This first segment of a prosthetic finger turns on a 3 mm knuckle axle and carries the next joint on another, 31 mm further out; a countersunk M2 screw in each end holds either axle. Taking the knuckle as datum, x to the next joint and z to the palm, it straddles a 9.1 mm wide knuckle and an 8.2 mm wide middle joint; a 2 mm drive pin, in a link whose head is 7.8 mm wide and lies inside the segment, pulls it at (11, 9.5) and must be free to slide by (14.6, 8.2) to (17.3, 5.8) when the finger is knocked; a 2 mm link passes from (6.4, -4.3) to the middle joint, and a 6 mm wide spring strip hooks with 1 mm inner radius round a point at (24.1, -2.0). It bears 110 N at 20 mm, 490 N at the drive pin in an overload and 40 N sideways at the fingertip, in sweat and dust, and 400 are made a year.

Two cheeks joined by a web on the back leave the palm side open for the drive. The cheeks are only 1.55 mm thick at the waist, so I choose stainless 316, which also stands sweat. At the drive pin they are about 1.8 mm thick: 490 N / (2 x 1.8 x 2) = 68 MPa of bearing pressure.

Investment casting gives the channel, the curved slot and the outer form together; milling 400 of these from solid steel would waste most of the metal. The running faces are then milled to 9.4 mm at the knuckle and 8.5 mm at the middle joint, and the axle bores are reamed. A cast slot is good to about 0.1 mm either way, which could use up all of the drive pin's 0.1 mm of play and jam it, so the slot is cast 1.7 mm wide and milled to size.

The slot is 2.1 mm wide and follows the pin's arc. A notch in the web clears the link, and a rounded lip at the web's end takes the spring's hook. Countersinks sink the axle screws flush with the 13.6 mm wide sides.

CAD program (CadQuery, mm):

```python
"""Short proximal."""

import math
import cadquery as cq

SHORT = 31
AXLE_D = 3
SLIP = 0.02
FINGER_HALF, WAIST_HALF, CHANNEL_HALF, WEB_Z, CHEEK_EDGE = 6.8, 5.7, 4.15, -2.7, 0.4
KNUCKLE_ROOM = 4.7
WEB_START, WEB_NOTCH, WEB_SHORT = 9.6, 17.5, 5.8  # the web begins past the knuckle, and ends short of the middle joint
JOINT_ROOM, ROOM_CORNER = 4.25, 2       # the cheeks' running faces are milled, and leave both joints end play under the axle screws
DRIVE_PIN, SLOT_MID, SLOT_END, SLOT_W = 11 + 9.5j, 14.6 + 8.2j, 17.3 + 5.8j, 2.1
SPRING_T, SPRING_W, SPRING_R, SPRING_STEP, SPRING_ARCS = 0.25, 6, 3.05, 0.18, 9  # a spiral of half turns
SPRING_EYE = 2                          # the first half turns, at the middle joint, are a tight eye that holds the spring's inner hook down
SPRING_START, HOOK_R, SPRING_TABS, SPRING_LEG = 54, 4 * SPRING_T, (0.25, 0.6), 4.4
SINK_D = 4.52
SUNK = 0.9


def turn(degrees):
    return complex(math.cos(math.radians(degrees)), math.sin(math.radians(degrees)))


def uv(p):
    return p.real, p.imag


def outline(plane, points):
    """A closed wire on a workplane through corners (u, v) or (u, v, radius)."""
    corners, runs = [complex(*p[:2]) for p in points], []
    for k, (p, c) in enumerate(zip(points, corners)):
        a, b = corners[k - 1] - c, corners[(k + 1) % len(corners)] - c
        a, b, r = a / abs(a), b / abs(b), p[2] if len(p) > 2 else 0
        half = abs(math.atan2((a / b).imag, (a / b).real)) / 2
        runs.append([c + a * r / math.tan(half), c + (a + b) / abs(a + b) * r * (1 / math.sin(half) - 1), c + b * r / math.tan(half)] if r else [c])
    pen = runs[-1][-1]
    wire = plane.moveTo(*uv(pen))
    for run in runs:
        if abs(run[0] - pen) > 1e-6:
            wire = wire.lineTo(*uv(run[0]))
        if len(run) == 3:
            wire = wire.threePointArc(uv(run[1]), uv(run[2]))
        pen = run[-1]
    return wire.close()


def oblong(u0, u1, v0, v1, r=0):
    return [(u0, v0, r), (u1, v0, r), (u1, v1, r), (u0, v1, r)]


def arc_slot(plane, a, b, c, width):
    """A slot with round ends along the arc through three points."""
    arc = cq.Edge.makeThreePointArc(*(cq.Vector(*uv(q)) for q in (a, b, c)))
    p = [complex(v.x, v.y) for v in arc.positions([0, 0.5, 1])]
    t = [complex(v.x, v.y) * width / 2 for v in (arc.tangentAt(s) for s in (0, 0.5, 1))]
    left, right = ([uv(q + 1j * v * s) for q, v in zip(p, t)] for s in (1, -1))
    return (
        plane.moveTo(*right[0])
        .threePointArc(right[1], right[2])
        .threePointArc(uv(p[2] + t[2]), left[2])
        .threePointArc(left[1], left[0])
        .threePointArc(uv(p[0] - t[0]), right[0])
        .close()
    )


def along_z(points, z0, z1):
    return outline(cq.Workplane("XY", origin=(0, 0, z0)), points).extrude(z1 - z0)


def across(points, half):
    return outline(cq.Workplane("XZ", origin=(0, half, 0)), points).extrude(2 * half)


def countersink():
    """For an ISO 10642 M2 head whose top lies at z = 0."""
    return (
        cq.Workplane("XZ")
        .polyline([(0, -SINK_D / 2), (SINK_D / 2 + SUNK, SUNK), (0, SUNK)])
        .close()
        .revolve(360, (0, 0, 0), (0, 1, 0))
    )


def proximal_outside(length):
    """The segment's outer form, before its channel is cored."""
    side = [(-3.2, -3.2, 3.1), (3, -3.4), (11, -5.4, 12), (length - 9, -5.4, 12), (length + 3.3, -2.9, 3.2), (length + 3.3, 3.3, 3.2),
            (length - 4.5, 3.4, 6), (17.5, 10, 14), (7.9, 13.3, 2.7), (7.9, 3.2, 1.2), (-3.2, 3.2, 3.1)]
    edge = [(-5, FINGER_HALF, 0), (5, FINGER_HALF, 10), (13, WAIST_HALF, 10), (length - 10, WAIST_HALF, 10), (length - 3.5, FINGER_HALF, 8), (length + 5, FINGER_HALF, 0)]
    crown = [(-9, 20), (-9, -1.6), (0, -6.2, 11), (9, -1.6), (9, 20)]
    return (
        across(side, 8)
        .intersect(along_z(edge + [(x, -y, r) for x, y, r in edge[::-1]], -20, 20))
        .intersect(outline(cq.Workplane("YZ", origin=(-50, 0, 0)), crown).extrude(100))
        .edges()
        .filter(lambda e: abs(e.Center().y) > KNUCKLE_ROOM and e.BoundingBox().zmin > -0.2)
        .chamfer(CHEEK_EDGE)
    )


def proximal_channel(length):
    """The room between the cheeks, over a web that is notched for the cross link and has a lip for the return spring."""
    end, (x, z), r = length - WEB_SHORT, uv(spring_lip()), HOOK_R - SLIP
    lip = [(x - r, WEB_Z - 1), (x + r, WEB_Z - 1), (x + r, z + r, r), (x - r, z + r, r)]
    return (
        across([(0, WEB_Z), (end, WEB_Z), (end, -9), (length + 6, -9), (length + 6, 16), (0, 16)], CHANNEL_HALF)
        .union(across(oblong(-6, WEB_START, -9, 16), KNUCKLE_ROOM))
        .union(along_z(oblong(end, length + 6, -JOINT_ROOM, JOINT_ROOM, ROOM_CORNER), -9, 16))
        .union(along_z(oblong(5, WEB_NOTCH, -1.3, 1.3, 1.2), -9, 0))
        .cut(across(lip, SPRING_W / 2 - 0.1).translate((length, 0, 0)))
    )


def drive_slot():
    return arc_slot(cq.Workplane("XZ", origin=(0, 8, 0)), DRIVE_PIN, SLOT_MID, SLOT_END, SLOT_W).extrude(16)


HOOK_X = SPRING_R - SPRING_STEP / 2 - SPRING_T / 2 - HOOK_R  # the middle of the inner hook's bend
SPRING_BEND = HOOK_R + SPRING_T / 2
SPRING_RADII = [SPRING_R + (k - 0.5 if k < SPRING_EYE else k) * SPRING_STEP for k in range(SPRING_ARCS)]
SPRING_RUNS = [(SPRING_TABS[0], 0), (SPRING_BEND, -90), *((r, -180) for r in SPRING_RADII),  # length and 0, or radius and angle
               (SPRING_LEG, 0), (SPRING_BEND, 180 - SPRING_START), (SPRING_TABS[1], 0)]
SPRING_ROOT = complex(HOOK_X - SPRING_TABS[0], SPRING_BEND) * turn(SPRING_START)


def spring_line(aside=0):
    """The points of each straight and arc of the strip, from its inner end."""
    p, heading, runs = SPRING_ROOT, turn(SPRING_START), []
    for size, degrees in SPRING_RUNS:
        centre = p + heading * 1j * math.copysign(size, degrees)
        steps = [(centre + (p - centre) * turn(a), heading * turn(a)) for a in (0, degrees / 2, degrees)] if degrees else [(p, heading), (p + size * heading, heading)]
        runs.append([uv(q + 1j * h * aside) for q, h in steps])
        p, heading = steps[-1]
    return runs


def spring_lip():
    """The middle of the outer hook's bend."""
    return complex(*spring_line(SPRING_BEND)[-2][0])


length = SHORT

axles = (
    cq.Workplane("XZ", origin=(0, 8, 0))
    .pushPoints([(0, 0), (length, 0)])
    .circle(AXLE_D / 2)
    .extrude(16)
)

part = proximal_outside(length).cut(proximal_channel(length)).cut(drive_slot()).cut(axles)
for x in (0, length):
    for side in (-90, 90):
        part = part.cut(
            countersink()
            .translate((0, 0, FINGER_HALF))
            .rotate((0, 0, 0), (1, 0, 0), side)
            .translate((x, 0, 0))
        )

result = part
```
